Each track roller of a robot carriage, 1,200 a year, overhangs from a cast bracket on a stud that must also shift the roller by 1 mm either way to take up play, and then lock. The bracket wall is 49 mm thick with a 45 mm bore, chamfered 3.5 mm on the roller side; the roller has a 50 mm bore and a 32 mm wide inner ring that must be clamped, its middle stands 32 mm from the wall, and it takes grease through its bore there. It loads the stud with up to 87 kN, a fixed part passes 36 mm beyond the roller's middle, and adjusting and greasing are possible only from the far side of the wall, where 60 mm of depth is free. On that side a steel disc, 80 mm across and 8 mm thick with a 31 mm bore, covers the wall's bore and carries the nut that locks the stud.

Bending where the stud enters the wall decides it: 87 kN × 35 mm on a 45 mm shank is about 340 MPa. Tempered 42CrMo4 carries that with nearly twice the strength in hand. A 3 mm fillet eases the corner and fits inside the bore's chamfer.

The stud is turned about two axes 1 mm apart, one for the shank and one for the journal, so turning it moves the roller. A 17 mm square on the far end takes the wrench. An M30 × 1.5 thread then pulls the 68 mm collar against the wall; the shank ends 2 mm inside the bore, so the nut, which at 46 mm across flats would find next to no wall to bear on round the 45 mm bore, clamps the wall through the disc, and not the shank.

The journal ends 0.5 mm inside the roller, so that a nut on the M45 × 1.5 thread grips the inner ring. That end stops 30 mm from the roller's middle, 6 mm short of the fixed part.

Grease enters at the square, runs through a 5.5 mm and then an 11 mm bore, and leaves by a 4 mm hole under the roller. The 11 mm bore is drilled from the free end, where a pressed-in 12 mm cap shuts it.

The part in build123d (millimetres):

```python
"""Eccentric stud. Turning the square end moves the roller onto the rail; the nut then clamps the stud in its bracket. Grease goes in at that end, and out under the roller.

x runs along the shank's axis toward the square; the bracket wall lies from x = -4, on the roller's side, to x = 45.
"""

from collections import namedtuple
from build123d import *

RIGHT = (1, 0, 0)
LEFT = (-1, 0, 0)
NEAR = (0, -1, 0)
LEAD_IN, FIT_PLAY = 1, 0.03
BOSS_H = 4
ROLLER_W = 32
JOURNAL_D = 50
ROLLER_X = -36
ECCENTRIC = 1
COLLAR_D = 68
SHANK_D = 45
STUD_THREAD = 30
STUD_SQUARE = 17
SHANK_END, THREAD_END, STUD_END, JOURNAL_END = 43, 74, 90, -66
SHANK_FILLET = 3
LOCK_THREAD = 45
LOCK_RELIEF_D = 42.6
LOCK_RELIEF_W = 3
LOCK_GAP = 0.5
NIPPLE_D, NIPPLE_SEAT, NIPPLE_WAY = 6, 9, 5.5
GREASE_WAY_D, GREASE_WAY_L, GREASE_OUTLET, CORE_PLUG_D = 11, 104, 4, 12
RELIEF_D, RELIEF_W, SQUARE_ROUND = 27.6, 5, 23
PITCH = {4: 0.7, 5: 0.8, 6: 1, 8: 1.25, 10: 1.5, 12: 1.75, 16: 2, 20: 2.5}
CLEAR = {4: 4.5, 5: 5.5, 6: 6.6, 8: 9, 10: 11, 12: 13.5, 16: 17.5, 20: 22}
SINK = 2.24  # ISO 10642 head, in diameters
Holes = namedtuple("Holes", "kind d depth along spots blind", defaults=[False])
STUD_HOLES = [
    Holes("ream", CORE_PLUG_D, 8, RIGHT, [(JOURNAL_END, 0, 0)], True),
    Holes("drill", GREASE_WAY_D, GREASE_WAY_L, RIGHT, [(JOURNAL_END, 0, 0)], True),
    Holes("ream", NIPPLE_D, NIPPLE_SEAT, LEFT, [(STUD_END, 0, 0)], True),
    Holes("drill", NIPPLE_WAY, STUD_END - JOURNAL_END - GREASE_WAY_L, LEFT, [(STUD_END, 0, 0)], True),
    Holes("drill", GREASE_OUTLET, JOURNAL_D / 2, NEAR, [(ROLLER_X, ECCENTRIC + JOURNAL_D / 2, 0)], True),
]
ON_BASE = (Align.CENTER, Align.CENTER, Align.MIN)


def outline(corners, plane=Plane.XY):
    """A sketch through corners (u, v) or (u, v, radius)."""
    turning = sum(a[0] * b[1] - b[0] * a[1] for a, b in zip(corners, [*corners[1:], corners[0]]))
    with BuildSketch(plane) as sketch:
        Polygon(*[c[:2] for c in (corners if turning > 0 else corners[::-1])], align=None)
        for u, v, radius in (c for c in corners if len(c) == 3):
            fillet(sketch.vertices().sort_by_distance((u, v, 0))[0], radius)
    return sketch.sketch


def turned(corners, axis=Axis.Z, mode=Mode.ADD):
    """Revolves corners (r, z) about z, or (x, r) about x."""
    revolve(outline(corners, Plane(axis.position, x_dir=RIGHT, z_dir=NEAR)), axis, mode=mode)


def drill(table):
    """Cuts a table of holes."""
    for row in table:
        with Locations(*[Plane(spot, z_dir=row.along) for spot in row.spots]):
            Cylinder((CLEAR[row.d] if row.kind == "sink" else row.d) / 2, row.depth, align=ON_BASE, mode=Mode.SUBTRACT)
            if row.kind == "sink":
                Cone(SINK * row.d / 2, 0, SINK * row.d / 2, align=ON_BASE, mode=Mode.SUBTRACT)
            if row.kind == "tap" and row.blind:
                Cylinder((row.d - PITCH[row.d]) / 2, row.depth + 3 * PITCH[row.d], align=ON_BASE, mode=Mode.SUBTRACT)


def stud_shank_corners():
    """(x, r) from the collar to the square end."""
    shank, thread, relief, end = (SHANK_D - FIT_PLAY) / 2, STUD_THREAD / 2, RELIEF_D / 2, SQUARE_ROUND / 2
    return [(ROLLER_X + ROLLER_W / 2, COLLAR_D / 2), (-BOSS_H, COLLAR_D / 2), (-BOSS_H, shank, SHANK_FILLET), (SHANK_END - 1, shank), (SHANK_END, shank - 1),
            (SHANK_END, relief), (SHANK_END + RELIEF_W, relief), (SHANK_END + RELIEF_W, thread), (THREAD_END - 1.5, thread),
            (THREAD_END, thread - 1.5), (THREAD_END, end), (STUD_END - 1, end), (STUD_END, end - 1)]


def stud_journal_corners():
    """(x, r) from the free end to the collar. The journal ends inside the roller, so that the lock nut clamps its inner ring and side discs."""
    r, thread, relief, step = (JOURNAL_D - FIT_PLAY) / 2, LOCK_THREAD / 2, LOCK_RELIEF_D / 2, ROLLER_X - ROLLER_W / 2 + LOCK_GAP
    return [(JOURNAL_END, thread - 1), (JOURNAL_END + 1, thread), (step - LOCK_RELIEF_W, thread), (step - LOCK_RELIEF_W, relief),
            (step, relief), (step, r - LEAD_IN), (step + LEAD_IN, r), (ROLLER_X + ROLLER_W / 2, r)]


with BuildPart() as piece:
    for corners, offset in ((stud_shank_corners(), 0), (stud_journal_corners(), ECCENTRIC)):
        turned([(corners[0][0], 0), *corners, (corners[-1][0], 0)], Axis((0, offset, 0), RIGHT))
    with BuildSketch(Plane.YZ.offset(THREAD_END)):
        Circle(STUD_THREAD / 2)
        Rectangle(STUD_SQUARE, STUD_SQUARE, mode=Mode.SUBTRACT)
    extrude(amount=STUD_END - THREAD_END, mode=Mode.SUBTRACT)
    drill(STUD_HOLES)
    with Locations(Plane((JOURNAL_END + GREASE_WAY_L, 0, 0), z_dir=RIGHT)):
        Cone(GREASE_WAY_D / 2, 0, 0.3 * GREASE_WAY_D, align=ON_BASE, mode=Mode.SUBTRACT)

result = piece.part
```
